Each of the two jaws of a bag gripper has a pair of 15 mm aluminium side plates, with inner faces 549 mm apart, and this part holds them parallel near their pivots. Each plate has a 9 mm hole for it. A 50 kg bag that slides endwise at 14 m/s² pushes one plate outward with 700 N, and fitters will lift the jaw by this part, with some 300 N at its middle. It hangs beside filled bags in damp mineral dust, where handling would soon chip a coat of paint. 600 a year.

Length is the one size that matters: it sets the distance between the plates. A bar sawn to 549 mm, with square ends, gives it directly.

I take Ø20 bright bar. The bag's push of 700 N is only 2 MPa in it, so the lifting hand decides. With 300 N at the middle, the bending is 300 × 0.549 / 4 = 41 N m, or 52 MPa, which stainless steel 304 bears easily. It also needs no paint.

Both ends are tapped M8, 19 mm deep. A 30 mm screw passes the 15 mm plate and finds 15 mm of thread. The bar's end face is wider than the 9 mm hole, so each plate is clamped flat against it.

The model, in build123d:

```python
"""Jaw tie."""

import math
from collections import namedtuple
from build123d import *

Holes = namedtuple("Holes", "plane points d depth kind through sink", defaults=("drill", False, None))  # kind: drill, tap or ream; sink: (d, depth), depth 0 is a countersink
Seat = namedtuple("Seat", "plane d depth lead", defaults=(1,))  # a round machined recess with its lead-in chamfer
Slot = namedtuple("Slot", "plane start end width depth lead", defaults=(0,))
G_EIGHTH, G_THREE_EIGHTHS = 9.73, 16.66  # ISO 228 pipe threads
PITCH = {3: 0.5, 4: 0.7, 5: 0.8, 6: 1, 8: 1.25, 10: 1.5, 12: 1.75, 16: 2, 20: 2.5, 22: 1.5, 24: 3, G_EIGHTH: 0.907, G_THREE_EIGHTHS: 1.337}
CENTRE = [(0, 0)]


def top(z, at=(0, 0)):
    return Plane((*at, z), (1, 0, 0), (0, 0, 1))


def under(z, at=(0, 0)):
    return Plane((*at, z), (1, 0, 0), (0, 0, -1))


def behind(points):
    """The same points on a face that looks the other way."""
    return [(x, -y) for x, y in points]


JAW_Y = -274.5
JAW_TIE_D, JAW_TIE_TAPS = 20, [Holes(plane, CENTRE, 8, 19, "tap") for plane in (top(-JAW_Y), under(JAW_Y))]


def belt(circles, less=0):
    """The face inside an outline that wraps the circles, drawn in by less."""
    circles = [(Vector(x, y), r - less) for x, y, r in circles]
    runs = []
    for (a, ra), (b, rb) in zip(circles, circles[1:] + circles[:1]):
        way = (b - a).normalized().rotate(Axis.Z, math.degrees(math.asin((ra - rb) / (b - a).length)))
        out = Vector(way.Y, -way.X)
        runs.append((a + out * ra, b + out * rb, way))
    edges = []
    for (start, end, way), (following, _, _) in zip(runs, runs[1:] + runs[:1]):
        edges.append(Edge.make_line(start, end))
        if (following - end).length > 1e-6:
            edges.append(Edge.make_tangent_arc(end, way, following))
    return Face(Wire(edges))


def polygon(plane, points):
    return plane * Face(Wire.make_polygon(points))


def drill_size(holes):
    return {"drill": holes.d, "ream": holes.d - 0.3, "tap": round(holes.d - PITCH.get(holes.d, 0), 1)}[holes.kind]


def drill_depth(holes):
    return holes.depth + (2 * PITCH[holes.d] if holes.kind == "tap" and not holes.through else 0)


def slot_face(ends, width):
    return belt([(*end, width / 2) for end in ends])


def slot(cut, mode=Mode.ADD):
    extrude(cut.plane * slot_face([cut.start, cut.end], cut.width), cut.depth, dir=-cut.plane.z_dir, mode=mode)


def machine(*features):
    """Cuts holes, seats and slots into the piece being built."""
    for cut in features:
        if isinstance(cut, Slot):
            slot(cut, Mode.SUBTRACT)
            if cut.lead:
                extrude(cut.plane.reverse() * slot_face(behind([cut.start, cut.end]), cut.width + 2 * cut.lead), cut.lead, taper=45, mode=Mode.SUBTRACT)
            continue
        r, points = cut.d / 2, getattr(cut, "points", CENTRE)
        mouth, foot = [(r, 0)], [(r, -cut.depth)]
        if isinstance(cut, Seat):
            mouth = [(r + cut.lead, 0), (r, -cut.lead)] if cut.lead else mouth
        else:
            if cut.sink:
                wide, deep = cut.sink[0] / 2, cut.sink[1]
                mouth = [(wide, 0), (wide, -deep), (r, -deep)] if deep else [(wide, 0), (r, r - wide)]
            if drill_depth(cut) > cut.depth:
                foot += [(drill_size(cut) / 2, -cut.depth), (drill_size(cut) / 2, -drill_depth(cut))]
        tool = Solid.revolve(polygon(Plane.XZ, [(0, 0), *mouth, *foot, (0, foot[-1][1])]), 360, Axis.Z)
        with Locations(cut.plane), Locations(*points):
            add(tool, mode=Mode.SUBTRACT)


with BuildPart() as tie:
    Cylinder(JAW_TIE_D / 2, -2 * JAW_Y)
    machine(*JAW_TIE_TAPS)

result = tie.part
```
